- Carries two polyurethane springs under the inner arm of a SCARA robot. They hit a fixed block when the shoulder overruns.
- Datum: shoulder axis, x along the arm, height 0 at the arm's flat underside.
- In that underside: M8 threads at x = 138, y = ±11.5 mm, 19 mm deep; reamed 10 mm holes at x = 138, y = ±25 mm, 15 mm deep.
- Springs: 25 mm in diameter, 80 mm long, each on a 10 × 55 mm guide pin. Their axes pass 85 mm from the shoulder axis, 13.5 mm below the underside. Their free faces lie along radii at ±52.2° from x.
- Load: 9 kN along one spring at a time.
- A 5 mm gauge pin must pass along x, 16 mm below the underside, to set the joint's zero.
- The pedestal's top passes 38 mm below the underside.
- Yearly need: 500.

The springs' far ends fix the shape: two slanted seats that meet near the centre line, with a block behind them under the screws. Each seat is 35 mm long and backs the whole end of the 25 mm spring. The dog is 27 mm thick, 1 mm more than the spring above and below, and 11 mm clear of the pedestal.

Each spring's axis passes within 0.5 mm of the point midway between the dowels, so a blow hardly twists the dog. Screw friction is not enough for 9 kN. Two 10 mm dowels share it at 4.5 kN each, or 57 MPa.

Under the spring the pressure is 9,000 N / 418 mm² = 22 MPa, which 6061-T6 bears easily, and aluminium keeps the moving arm light. It is milled from plate and finished black. The guide pins are pressed 15 mm deep, the screw heads are sunk 8.5 mm, and a reamed 5 mm hole runs from front to back for the gauge pin.

The model, in OpenSCAD:

```openscad
// Stop dog.

$fn = 96;

CLEAR_8 = 9;
HEAD_BORE_8 = 15;
DRILL_POINT = 140;
JIG_POINT = 118;
REAM_STOCK = 0.2;
PRESS = -0.02;
eps = 0.5;

SHOULDER_RANGE = 110;
ZERO_PIN = 5;
COLUMN_H = 358;
STOP_DOWEL = 10;
STOP_DOWEL_DEPTH = 14;
SEAT_H = 26;
SEAT_ZERO_Z = 14;
STOP_W = 44;
SHOULDER_Z = COLUMN_H + SEAT_H;
LINK_Z = SHOULDER_Z + 4;
LINK_RIB_X = 138;
LINK_RIB_T = 24;
STOP_PAD = [25, 80];
STOP_PAD_EDGE = 1.5;
STOP_PAD_R = 85;
STOP_PIN = 10;
STOP_PIN_DEPTH = 15;
STOP_PAD_ANGLE = 180 - SHOULDER_RANGE - 0.5
    - asin(STOP_W / 2 / (STOP_PAD_R - STOP_PAD[0] / 2 + STOP_PAD_EDGE));
DOG_T = STOP_PAD[0] + 2;
DOG_SEAT = [70, 105];  // each pad's seat reaches from one radius to the other
DOG_FRONT = LINK_RIB_X + LINK_RIB_T / 2;
DOG_BOLT = [LINK_RIB_X, 11.5];
DOG_DOWEL = [LINK_RIB_X, 25];
DOG_BOLT_SUNK = 8.5;
DOG_FILLET = 2;

// The point at the radius r on the left pad's face, moved back along the pad.
function by_pad(r, back) = [
    r * cos(STOP_PAD_ANGLE) + back * sin(STOP_PAD_ANGLE),
    r * sin(STOP_PAD_ANGLE) - back * cos(STOP_PAD_ANGLE)
];

// Each child and its mirror image across the middle plane.
module pairs() {
    for (side = [0, 1])
        mirror([0, side, 0]) children();
}

// The holes have their mouths at the origin and go down along -z.

// Clearance hole, counterbored to the depth sunk.
module passing(d, bore_d, depth, sunk) {
    translate([0, 0, -depth - eps]) cylinder(d = d, h = depth + 2 * eps);
    translate([0, 0, -sunk]) cylinder(d = bore_d, h = sunk + eps);
}

// Blind reamed hole, with the drilled core and its point below.
module reamed(d, depth, point = DRILL_POINT) {
    core = round((d - REAM_STOCK) * 10) / 20;
    drill_depth = depth + 0.6;
    rotate_extrude()
        polygon([
            [0, eps],
            [d / 2, eps],
            [d / 2, -depth],
            [core, -depth],
            [core, -drill_depth],
            [0, -drill_depth - core / tan(point / 2)]
        ]);
}

module stop_dog_outline() {
    inner = by_pad(DOG_SEAT[0], STOP_PAD[1]);
    outer = by_pad(DOG_SEAT[1], STOP_PAD[1]);
    offset(r = DOG_FILLET) offset(delta = -DOG_FILLET)
        polygon([
            [inner[0], -inner[1]],
            [outer[0], -outer[1]],
            [DOG_FRONT, -outer[1]],
            [DOG_FRONT, outer[1]],
            outer,
            inner
        ]);
}

module bolt_holes() {
    pairs()
        translate([DOG_BOLT[0], DOG_BOLT[1], -DOG_T])
            rotate([180, 0, 0])
                passing(CLEAR_8, HEAD_BORE_8, DOG_T, DOG_BOLT_SUNK);
}

module dowel_holes() {
    pairs()
        translate(DOG_DOWEL)
            reamed(STOP_DOWEL + PRESS, STOP_DOWEL_DEPTH);
}

module pin_holes() {
    at = by_pad(STOP_PAD_R, STOP_PAD[1]);
    pairs()
        translate([at[0], at[1], -DOG_T / 2])
            rotate([0, -90, STOP_PAD_ANGLE - 90])
                reamed(STOP_PIN + PRESS, STOP_PIN_DEPTH, JIG_POINT);
}

module zero_hole() {
    back = by_pad(DOG_SEAT[0], STOP_PAD[1])[0];
    translate([back - eps, 0, COLUMN_H + SEAT_ZERO_Z - LINK_Z])
        rotate([0, 90, 0])
            cylinder(d = ZERO_PIN, h = DOG_FRONT - back + 2 * eps);
}

difference() {
    translate([0, 0, -DOG_T])
        linear_extrude(height = DOG_T) stop_dog_outline();
    bolt_holes();
    dowel_holes();
    pin_holes();
    zero_hole();
}
```
